- Links a tension spring to one of two parallel robot rods, so that the spring pulls the rods together.
- Datum: a pivot axis through the rod, square to the rod and to the spring. The other rod's pivot is 95 mm away.
- The fitted spring spans 47 mm, measured between the middles of the two wires that it hangs on. The hooks are of 2 mm wire.
- On each side of the rod stands a fixed screw with a turning plastic bush, 5.5 mm in diameter, free from 7.4 to 10.6 mm from the rod's middle.
- The rod is 14 mm thick and must not be touched.
- Pull: 80 N always, 158 N when a rod is taken off by hand. It swings 40° either way at every pick.
- 1,800 a year.

Two holders and the spring share 95 mm, so each reaches (95 − 47) / 2 = 24 mm from its pivot to the middle of the wire at its nose.

I bend it from one piece of 1.6 mm hard-drawn stainless wire: an eye, a V, and the other eye. It is light, and the shape needs no welding. The eyes lie 8.2 mm either side of the middle, which puts the wire on the bushes and 0.4 mm clear of the rod.

Each eye wraps 280° and is bent 0.04 mm small, so it grips its bush. The bush then turns on its screw, and plastic takes the wear instead of the wire.

The legs run straight for 7 mm from the pivot, beside the rod, and then close to a nose of 2.5 mm radius, which keeps the spring's hook in the middle. Each leg carries half the pull, up to 79 N; the bending this puts into the V is to be tested. Tumbling takes the burrs off the cut ends.

The model, in CadQuery:

```python
"""Spring holder. A wire V with an eye at each end; the eyes turn about y, and the legs leave them along +x."""

from math import atan2, cos, degrees, radians, sin, sqrt
import cadquery as cq

BUSH_D = 5.5
WIRE_D, EYE_WRAP, HOLDER_HALF, HOLDER_LEG, HOLDER_BEND_R, HOLDER_REACH = 1.6, 280, 8.2, 7, 2.5, 24
EYE_R = (BUSH_D + WIRE_D) / 2 - 0.02        # the eye grips its bush


def polar(r, angle):
    return r * cos(radians(angle)), r * sin(radians(angle))


HOLDER_RUN = sqrt(HOLDER_REACH ** 2 - EYE_R ** 2) - HOLDER_BEND_R - HOLDER_LEG
HOLDER_KINK = degrees(atan2(HOLDER_HALF - HOLDER_BEND_R, HOLDER_RUN))


# The wire is drawn with its legs at z = 0, then lifted to put the eyes' axis there.
def eye(angle, y):
    return -EYE_R * sin(radians(angle)), y, EYE_R * cos(radians(angle)) - EYE_R


r, (s, c) = HOLDER_BEND_R, polar(HOLDER_BEND_R, 90 - HOLDER_KINK)
nose = HOLDER_LEG + HOLDER_RUN
path = (
    cq.Workplane("XY")
    .pushPoints([eye(EYE_WRAP, -HOLDER_HALF)])
    .threePointArc(eye(EYE_WRAP / 2, -HOLDER_HALF), eye(0, -HOLDER_HALF))
    .lineTo(HOLDER_LEG, -HOLDER_HALF)
    .tangentArcPoint((HOLDER_LEG + s, -HOLDER_HALF + r - c), relative=False)
    .lineTo(nose + s, -c)
    .threePointArc((nose + r, 0), (nose + s, c))
    .lineTo(HOLDER_LEG + s, HOLDER_HALF - r + c)
    .tangentArcPoint((HOLDER_LEG, HOLDER_HALF), relative=False)
    .lineTo(0, HOLDER_HALF)
    .threePointArc(eye(EYE_WRAP / 2, HOLDER_HALF), eye(EYE_WRAP, HOLDER_HALF))
)

wire_end = cq.Plane(
    origin=eye(EYE_WRAP, -HOLDER_HALF),
    xDir=(0, 1, 0),
    normal=(cos(radians(EYE_WRAP)), 0, sin(radians(EYE_WRAP))),
)
holder = cq.Workplane(wire_end).circle(WIRE_D / 2).sweep(path)

result = holder.translate((0, 0, EYE_R))
```
